This piece joins four folding legs to the upright centre tube of a swivel chair used outdoors; 20,000 are needed a year. Take the tube's axis and the hub's flat top as datum, with the legs at 0, 90, 180 and 270 degrees. The tube is 35 mm across and passes right through; its welded flange, 66 mm across, rests on the top and has a screw hole 26.5 mm out at 135 degrees. Each leg is a 22 mm tube on a 6 x 32 mm hinge pin, 48 mm out and 22 mm down, and ends 12 mm above the pin. It swings from 3 to 40 degrees off the vertical, where links below brace it. A bought pull pin with an M6 x 20 thread points at the axis, 31 mm down at 59 degrees, seated 36 mm out. At worst two opposite hinge pins push inward and up with 2.8 kN each, and the tube brings a tilting moment of 440 N·m.

Four pin seats, a long tube seat and a threaded boss in one piece suit a die casting, and 20,000 a year pays for the die. I use A380 aluminium, 44 mm high. Four lobes flare from 62 mm reach at the top to 78 at the bottom, which gives draft and room for the legs to swing.

Each pocket clears the open leg by 0.5 mm, so the links brace the leg and not the casting's edge. The pin holes are bored from the side bays and end blind, so each pin shows on one side only. The pin sits at least 4.3 mm deep in each cheek: 2,800 / (2 x 6 x 4.3) = 54 MPa.

The bore is finished to 35.2 mm over the full height to take the tilting moment. The bays between the pockets are cored to keep the walls even. Two ribs remain: one is tapped for the pull pin, the opposite one for an M5 screw that clamps the tube.

CAD program (FreeCAD, mm):

```python
"""Hub."""

import math
import FreeCAD as App
import Part
from FreeCAD import Vector

DRAFT = 1
SPLAY = 40
PIN_R = 48
LEG_D = 22
HUB_H, HUB_TOP, HUB_BOTTOM, HUB_BAY_R, HUB_ARCH_R, HUB_WALL = 44, (62, 17), (78, 18.2), 31, 10, 3.5  # a lobe's reach and half width
PIN_DOWN, PIN_D, PIN_LEN, PIN_BLIND, PIN_RUN_OUT, PIN_TIGHT, LEG_PLAY = 22, 6, 32, 16, 0.6, 0.01, 0.5
TUBE_D = 35
HUB_BORE = 35.2
FLANGE_D = 66
FLANGE_SCREW_R = 26.5
HUB_SCREW = 5
RIB_DOWN = 31
RIB_TURN = -121
RIB_SEAT = 36
RIB_W = 9.5
RECESS_D = 11
KEEPER_THREAD = 6
X, Y, Z = Vector(1, 0, 0), Vector(0, 1, 0), Vector(0, 0, 1)


def location(x, y, z, axis=Z, angle=0):
    return App.Placement(Vector(x, y, z), App.Rotation(axis, angle))


def moved(shape, place):
    shape = shape.copy()
    shape.Placement = place * shape.Placement
    return shape


ribs = [location(0, 0, 0, Z, RIB_TURN + turn) for turn in (0, 180)]
hub_screw_at, keeper_at = (rib * location(RIB_SEAT, 0, -RIB_DOWN, Y, 90) for rib in ribs)
lobes = [location(0, 0, 0, Z, 90 * k) for k in range(4)]
pins_at = [
    lobe * location(PIN_R, -side * PIN_BLIND, -PIN_DOWN, X, -90 * side)
    for lobe, side in zip(lobes, (-1, 1, -1, 1))
]
leg_in_hub = location(PIN_R, 0, -PIN_DOWN, Y, -SPLAY)


def outline(points, z):
    """A closed wire of lines and arcs by turns: each line's two ends, then the middle of the next arc."""
    points = [Vector(x, y, z) for x, y in points]
    edges = []
    for i in range(0, len(points), 3):
        start, end, middle = points[i:i + 3]
        edges.append(Part.LineSegment(start, end).toShape())
        edges.append(Part.Arc(end, middle, points[(i + 3) % len(points)]).toShape())
    return Part.Wire(edges)


def hub_outline(reach, half, z):
    k = 5 * (1 - math.sqrt(0.5))
    m = half + HUB_BAY_R * (1 - math.sqrt(0.5))
    lobe = [
        (half + HUB_BAY_R, -half), (reach - 5, -half), (reach - k, -half + k),
        (reach, -half + 5), (reach, half - 5), (reach - k, half - k),
        (reach - 5, half), (half + HUB_BAY_R, half), (m, m),
    ]
    points = []
    for _ in range(4):
        points += lobe
        lobe = [(-y, x) for x, y in lobe]
    return outline(points, z)


def rib_recess(place, reach=18):
    """The seat on a rib, and the cored hole under it."""
    core = RIB_SEAT - TUBE_D / 2 + 2
    seat = Part.makeCone(RECESS_D / 2, RECESS_D / 2 + reach * math.tan(math.radians(2)), reach)
    hole = Part.makeCone(1.4, 1.9, core, Vector(0, 0, -core))
    return moved(seat.fuse(hole), place)


def leg_pocket():
    ends = ((-HUB_H, 20.7, HUB_BOTTOM[0] - HUB_WALL, LEG_D + 2.3), (-HUB_WALL, 21.7, HUB_TOP[0] - 2.5, LEG_D + 0.4))
    r = 2
    k = r * (1 - math.sqrt(0.5))
    sections = []
    for z, a, b, w in ends:
        h = w / 2
        points = [
            (a + r, -h), (b - r, -h), (b - k, -h + k),
            (b, -h + r), (b, h - r), (b - k, h - k),
            (b - r, h), (a + r, h), (a + k, h - k),
            (a, h - r), (a, -h + r), (a + k, -h + k),
        ]
        sections.append(outline(points, z))
    return Part.makeLoft(sections, True, True)


def leg_arch():
    return Part.makeCylinder(HUB_ARCH_R, HUB_H, Vector(HUB_TOP[0], 0, -HUB_H - 0.5), X)


def bay_outline(angle, gap, r, z):
    """A bay between two straight walls and an arc, r outside the centres of its corners.

    The second wall runs at the angle, its corner centres at the gap from the hub's axis.
    """
    half = HUB_BOTTOM[1]
    cos, sin = math.cos(math.radians(angle)), math.sin(math.radians(angle))
    centre = Vector(half + HUB_BAY_R, half + HUB_BAY_R, z)
    radius = HUB_BAY_R + HUB_WALL + 2
    a = Vector((gap + half * cos) / sin, half, z)

    def meet_arc(direction):
        w = centre - a
        t = w.dot(direction)
        return a + direction * (t - math.sqrt(radius**2 - (w.dot(w) - t**2)))

    def corner(at, u, v):
        return Part.Arc(at + u * r, at + (u + v).normalize() * r, at + v * r).toShape()

    b, c = meet_arc(X), meet_arc(Vector(cos, sin, 0))
    down, out = Vector(0, -1, 0), Vector(-sin, cos, 0)
    from_b, from_c = (centre - b) * (1 / radius), (centre - c) * (1 / radius)
    middle = centre - (from_b + from_c).normalize() * (radius - r)
    return Part.Wire([
        Part.LineSegment(a + down * r, b + down * r).toShape(),
        corner(b, down, from_b),
        Part.Arc(b + from_b * r, middle, c + from_c * r).toShape(),
        corner(c, from_c, out),
        Part.LineSegment(c + out * r, a + out * r).toShape(),
        corner(a, out, down),
    ])


def drafted_slot(length, width, depth):
    s = (length - width) / 2
    sections = []
    for z in (0, depth):
        r = width / 2 - abs(z) * math.tan(math.radians(DRAFT))
        sections.append(outline([(-s, -r), (s, -r), (s + r, 0), (s, r), (-s, r), (-s - r, 0)], z))
    return Part.makeLoft(sections, True, True)


def drafted_block(length, width, depth):
    sections = []
    for z in (0, depth):
        inset = abs(z) * math.tan(math.radians(DRAFT))
        x, y = length / 2 - inset, width / 2 - inset
        corners = [Vector(-x, -y, z), Vector(x, -y, z), Vector(x, y, z), Vector(-x, y, z)]
        sections.append(Part.makePolygon(corners + corners[:1]))
    return Part.makeLoft(sections, True, True)


def hub_casting():
    bays = []  # cored between the leg pockets
    bay_h = HUB_H - 6
    for k, lobe in enumerate(lobes):
        if k % 2 == 0:  # ribs for the screw and the keeper
            angle, gap = RIB_TURN + 180, RECESS_D / 2 + 0.5 + 2
        else:
            angle, gap = 90, HUB_BOTTOM[1]
        sections = [
            bay_outline(angle, gap, 2, -HUB_H),
            bay_outline(angle, gap, 2 - bay_h * math.tan(math.radians(1.5)), -HUB_H + bay_h),
        ]
        bays.append(moved(Part.makeLoft(sections, True, True), lobe))

    body = Part.makeLoft([hub_outline(*HUB_BOTTOM, -HUB_H), hub_outline(*HUB_TOP, 0)], True, True)
    top_edges = [e for e in body.Edges if all(abs(v.Z) < 1e-5 for v in e.Vertexes)]
    body = body.makeFillet(3, top_edges)

    pocket, arch = leg_pocket(), leg_arch()
    for lobe in lobes:
        body = body.cut(moved(pocket, lobe)).cut(moved(arch, lobe))
        # clear of the open leg, so that the link takes the load
        leg = Part.makeCylinder(LEG_D / 2 + LEG_PLAY, 2 * HUB_H, Vector(0, 0, -2 * HUB_H))
        body = body.cut(moved(leg, lobe * leg_in_hub))
    for bay in bays:
        body = body.cut(bay)

    for rib in ribs:
        block = drafted_block(17, RIB_W, HUB_WALL - HUB_H)
        body = body.fuse(moved(block, rib * location(FLANGE_SCREW_R, 0, -HUB_WALL)))
    body = body.removeSplitter()
    for rib in ribs:  # cored from under the flange and from below
        upper = moved(drafted_slot(11, 7, 7 - RIB_DOWN), rib * location(FLANGE_D / 2 - 5.6, -0.5, 0))
        lower = moved(drafted_slot(16, 6, HUB_H - RIB_DOWN - 7), rib * location(RIB_SEAT - 7, -0.5, -HUB_H))
        body = body.cut(upper).cut(lower)
    body = body.cut(Part.makeCone(HUB_BORE / 2 - 0.25, HUB_BORE / 2 - 0.9, HUB_H, Vector(0, 0, -HUB_H)))
    return body.cut(rib_recess(hub_screw_at)).cut(rib_recess(keeper_at))


hub = hub_casting().cut(Part.makeCylinder(HUB_BORE / 2, HUB_H, Vector(0, 0, -HUB_H)))
for place, d in ((hub_screw_at, HUB_SCREW), (keeper_at, KEEPER_THREAD)):
    hub = hub.cut(moved(Part.makeCylinder(d / 2, RIB_SEAT, Vector(0, 0, -RIB_SEAT)), place))
hub = hub.cut(moved(Part.makeCylinder(2, 8, Vector(FLANGE_SCREW_R, 0, -8)), location(0, 0, 0, Z, 135)))
for at in pins_at:  # blind, from the side bays
    pin_hole = Part.makeCylinder((PIN_D - PIN_TIGHT) / 2, PIN_LEN + 5, Vector(0, 0, -PIN_RUN_OUT))
    hub = hub.cut(moved(pin_hole, at))

result = hub.removeSplitter()
Part.show(result)
```
